Cover for the right wheel bay of a floor robot; it also holds down the wheel's swinging arm. Datum: robot's centre on the floor, x right, y forward, z up, mm.

- Sits on the bay's rim at z 32. Bay inside: x 100.7–135, y −44.5 to 57; its outer wall steps in to x 132.8 at y 34–52, and to x 123–121 ahead of that; motor bay x 76–98.5, y 25.5–57.
- 2.9 screws at (93, −34), (69.5, 46), (141.3, −4).
- Arm pivot at y 41.3, z 32: journals 28.4 at x 98.1–101.1, 6 at x 132.5–135.3.
- Tyre 64 × 15, centre (110, −10, 32); 2.5 free for grit. Deck's underside at z 66, with a hollow 18 × 24 over the tyre, up to z 66.5.
- Raised arm's top: z 49, at x 122. Its 6 wide lug rises to z 59.5, rear face above the pivot, and with its spring peg takes x 118.3–128.9; the hood is lowered over both. Stop the lug at 25° of drop.
- Anchor an 11.8 N spring at (125.5, −38, 56.5), pulling forward.
- Lift switch on top at (115, 24.7), holes 6.5 apart; motor cable exit.
- Stay within 144.9 of the robot's centre: struck on the flank, the bumper stops on the bay's corners.
- 200,000 a year.

Splitting the bay at pivot height lets the whole wheel module drop in from above. The hood then closes the upper halves of both bearings, with 0.5 mm of play on the large journal and 0.25 mm on the small one.

It is a PC-ABS moulding with a 2 mm roof at z 51.8. Over the tyre it rises into an arch with a wall of 1.8 mm over the tread and 2.4 mm at the sides. Tyre and grit room reach z 66.5, above the deck's underside, so the crown stays open for 24 mm and the deck's hollow closes it.

A pad that stands 0.8 mm down from the roof's underside takes the raised arm, so contact falls on a known spot. The lug passes through a slot whose rear end lies (51.8 − 32) × tan 25° = 9.2 mm behind the pivot, and that end is the drop stop.

The spring's post is braced by crossed ribs that end 0.6 mm below the line of pull, because it is loaded all the time. Two pegs take the switch by a press fit.

The model, in CadQuery:

```python
"""Right hood."""

import math
import cadquery as cq

DRAFT = 0.6
WALL = 3
PLAY = 0.25  # between mouldings that move
GRIP = 0.08  # of a peg or pin pressed into a moulding
BIG_CLEAR = 3.2
SMALL_PILOT = 1.75
R = 150
HEIGHT = 73
DECK = 69  # the deck's upper face
DECK_UNDER = DECK - WALL
FLANK_R = 144.9  # reach of the bay's corners from the robot's centre: the bumper, struck on the flank, stops on them
WHEEL_D, WHEEL_W, TRACK = 64, 15, 220
TYRE_GAP, ARCH_WALL, CROWN = 2.5, 1.8, 24  # room for grit round the tread; the arch's crown is open, and the deck closes it
AXLE_Y, AXLE_Z = -10, WHEEL_D / 2
MODULE = 0.6
PINION = 12
WHEEL_TEETH = 45
MESH = MODULE * (PINION + WHEEL_TEETH) / 2
ARM = 3 * MESH
PIVOT_Y = AXLE_Y + ARM
DROP = 25
CASE_X = TRACK / 2 + WHEEL_W / 2 + 0.8
CASE_WALL, CASE_RIM, CASE_HALF = 1.6, 12.6, 17
SLEEVE_D, STUB_D = 28.4, 6
LUG_AT = (-3, 24.5)
SPRING_OUT = 7.2
ANCHOR_Y, ANCHOR_D, ANCHOR_TOP = -38, 4.4, 59.7
ROOF_UNDER, ROOF = 49.8, 51.8
HOOD_SCREWS = [(93, -34), (69.5, 46), (141.3, -4)]
DROP_SWITCH = (115, 24.7)
SWITCH_HOLES = 6.5  # between the two holes of a 13 x 6 microswitch
SWITCH_T = 5.8
BAY_X = TRACK / 2 - WHEEL_W / 2 - 1.8  # inner face of the wheel bay's inboard wall
STUB_X = CASE_X + CASE_RIM + CASE_WALL + 0.3  # and of its outboard wall at the pivot


def oblong(x0, x1, y0, y1, r=0):
    sketch = cq.Sketch().push([((x0 + x1) / 2, (y0 + y1) / 2)]).rect(abs(x1 - x0), abs(y1 - y0)).reset()
    if r:
        sketch = sketch.vertices().fillet(r).reset()
    return sketch


def figure(*corners):
    """A closed outline through (x, y) or (x, y, corner radius)."""
    points = [c[:2] for c in corners]
    sketch = cq.Sketch().polygon(points + points[:1])
    for c in corners:
        if len(c) > 2:
            sketch = sketch.vertices(cq.selectors.NearestToPointSelector((c[0], c[1], 0))).fillet(c[2]).reset()
    return sketch


def drawn(outline, start, end, draft=DRAFT):
    """Extrudes an outline, true at start, to end, its walls leaning in by the draft."""
    return cq.Workplane("XY", origin=(0, 0, start)).placeSketch(outline).extrude(end - start, taper=draft)


def straight(outline, start, end):
    """The same without draft."""
    return drawn(outline, start, end, 0)


def wheel_bay(grow=0):
    """Plan of the right wheel bay: tyre, gear arm and screw heads."""
    rear, front, g = AXLE_Y - WHEEL_D / 2 - TYRE_GAP, PIVOT_Y + SLEEVE_D / 2 + 1.6, grow
    plan = figure(
        (BAY_X - g, rear - g, 1 + g),
        (STUB_X + 2.2 + g, rear - g, 4 + g),
        (STUB_X + 2.2 + g, 30 + g / 2),
        (STUB_X + g, 34 + g / 2, 2.2),
        (STUB_X + g, PIVOT_Y + 10.8 + g, 1 + g),
        (CASE_X + 5 + g / 2, PIVOT_Y + 10.8 + g, 2.2),
        (CASE_X + 2.4 + g / 2, front + g),
        (BAY_X - g, front + g, 1 + g),
    )
    return plan.circle(FLANK_R, mode="i")


def motor_bay(grow=0):
    half = SLEEVE_D / 2 + 1.6 + grow
    return oblong(76 - grow, BAY_X - 2.2 + 2 * grow, PIVOT_Y - half, PIVOT_Y + half, 1 + grow)


def across(d, y, x0, x1):
    """A cylinder along x at the axle's height."""
    return cq.Workplane("YZ", origin=(x0, y, AXLE_Z)).circle(d / 2).extrude(x1 - x0)


def switch_pegs(z):
    """Two pegs on which a microswitch is pressed."""
    return (
        cq.Workplane("XY", origin=(*DROP_SWITCH, z - 1))
        .pushPoints([(-SWITCH_HOLES / 2, 0), (SWITCH_HOLES / 2, 0)])
        .circle((2 + GRIP) / 2)
        .extrude(SWITCH_T + 1)
        .faces(">Z")
        .edges()
        .chamfer(0.3)
    )


def lug_slot():
    """The hood's slot for the arm's lug; its rear end stops the dropping wheel."""
    return oblong(CASE_X - 0.5, CASE_X + CASE_RIM, PIVOT_Y - (ROOF - AXLE_Z) * math.tan(math.radians(DROP)), PIVOT_Y + 7)


def wheel_arch(grow):
    sides = oblong(BAY_X + 0.2 - 1.3 * grow, CASE_X + 0.4 + 1.3 * grow, -60, 40)
    return across(WHEEL_D + 2 * (TYRE_GAP + grow), AXLE_Y, BAY_X - 5, CASE_X + 5).intersect(
        drawn(sides, ROOF_UNDER - 1 + grow, HEIGHT)
    )


def make_right_hood():
    hood = (
        drawn(wheel_bay(WALL), AXLE_Z, ROOF)
        .union(drawn(motor_bay(WALL), AXLE_Z, ROOF))
        .union(wheel_arch(ARCH_WALL))
        .cut(cq.Workplane("XY", origin=(0, 0, DECK_UNDER - 0.1)).circle(R).extrude(HEIGHT - DECK_UNDER + 0.1))
    )
    (x0, y0), (x1, y1), (x2, y2) = HOOD_SCREWS
    for x, to, y in ((x0 - 3.6, BAY_X + 3, y0), (x1 - 3.6, 80, y1), (x2 + 3.4, STUB_X - 2, y2)):
        hood = hood.union(straight(oblong(x, to, y - 3.6, y + 3.6, 3.4), AXLE_Z, AXLE_Z + WALL))
    crown = oblong(BAY_X + 0.5, CASE_X + 0.1, AXLE_Y - CROWN / 2, AXLE_Y + CROWN / 2)
    hood = (
        hood.cut(drawn(wheel_bay(0.1), AXLE_Z, ROOF_UNDER))
        .cut(drawn(motor_bay(), AXLE_Z, ROOF_UNDER))
        .cut(wheel_arch(0))
        .cut(drawn(crown, DECK_UNDER - 3, HEIGHT))
    )
    # saddles
    hood = hood.cut(across(SLEEVE_D + 2 * PLAY, PIVOT_Y, BAY_X - 4, BAY_X + 1))
    hood = hood.cut(across(STUB_D + PLAY, PIVOT_Y, STUB_X - 1, STUB_X + 4))
    hood = hood.cut(
        cq.Workplane("XY", origin=(0, 0, AXLE_Z)).pushPoints(HOOD_SCREWS).circle(BIG_CLEAR / 2).extrude(WALL)
    )
    # pad on which the arm bears the robot
    pad = oblong(CASE_X + 2, CASE_X + 5, AXLE_Y + 2, AXLE_Y + 10)
    hood = hood.union(straight(pad, AXLE_Z + CASE_HALF, ROOF - 1))
    hood = hood.cut(straight(lug_slot(), ROOF_UNDER, ROOF))
    hood = hood.cut(straight(oblong(77.5, 87, PIVOT_Y - 6, PIVOT_Y + 10, 2), ROOF_UNDER, ROOF))  # the motor's cable
    anchor = (CASE_X + SPRING_OUT, ANCHOR_Y)
    hood = hood.union(
        cq.Workplane("XY", origin=(*anchor, ROOF - 1))
        .circle((ANCHOR_D + 0.1) / 2)
        .extrude(ANCHOR_TOP - ROOF + 1, taper=DRAFT)
    )
    for x0, x1, y0, y1 in ((-5, 11, -0.9, 0.9), (-0.9, 0.9, -7.6, 0)):  # ribs brace the anchor, under the spring's hook
        rib = oblong(anchor[0] + x0, anchor[0] + x1, ANCHOR_Y + y0, ANCHOR_Y + y1)
        hood = hood.union(drawn(rib, ROOF - 1, AXLE_Z + LUG_AT[1] - 0.6))
    # deep hole for a thread-forming screw, which has its size a little way in
    hood = hood.cut(
        cq.Workplane("XY", origin=(*anchor, ANCHOR_TOP))
        .circle((SMALL_PILOT + 0.08) / 2)
        .extrude(ROOF_UNDER - ANCHOR_TOP, taper=DRAFT)
    )
    return hood.union(switch_pegs(ROOF))


result = make_right_hood()
```
